One hundred sheets, stacked 50 mm long, form the core that carries a servo motor's magnets on its shaft. The shaft's seat is 22.02 mm with a knurl that rises 0.1 mm, and has a slot 3.04 mm wide with its floor 10.1 mm from the axis; outside sit two rows of ten magnets, each with an inner radius of 20.4 mm and 33 degrees wide, and the second row must stand 3 degrees round from the first. The core passes on 8.5 N m at peak, turns at up to 6000 rpm, and should need only one kind of sheet, of which 2 million are used a year.

M400-50A sheet, 0.5 mm thick, is stamped in a compound die, so that bore, tab and outline keep their places to each other.

The 22 mm bore is pressed over the knurl, whose crests bite in and take up scatter between sheets. A tab 3 mm wide and 0.8 mm high keys each sheet in the shaft's slot. If the tabs alone carried the peak torque, they would see 8.5 / 0.0107 = 790 N on about 20 mm² of flank, or 40 MPa.

Ten nibs, 1 mm wide and 1 mm high, stand between the magnets and place them for bonding. They are set 1.5 degrees off the position symmetrical to the tab. Half the stack is turned over, which moves its nibs 1.5 degrees the other way, so the same sheet gives the 3 degrees between the rows.

The part in build123d (millimetres):

```python
"""Rotor lamination."""

from build123d import *

SHEET = 0.5
POLES = 10
ROW_OFFSET = 3
ROTOR_D = 40.8
ROTOR_BORE = 22
NIB_WIDTH = 1
NIB_H = 1
TAB_WIDTH = 3
TAB_H = 0.8

with BuildPart() as lamination:
    with BuildSketch():
        Circle(ROTOR_D / 2)
        with PolarLocations(ROTOR_D / 2, POLES, 180 / POLES + ROW_OFFSET / 2):
            Rectangle(2 * NIB_H, NIB_WIDTH)
        Circle(ROTOR_BORE / 2, mode=Mode.SUBTRACT)
        with Locations((ROTOR_BORE / 2, 0)):
            RectangleRounded(2 * TAB_H, TAB_WIDTH, 0.3)
    extrude(amount=SHEET)

result = lamination.part
```
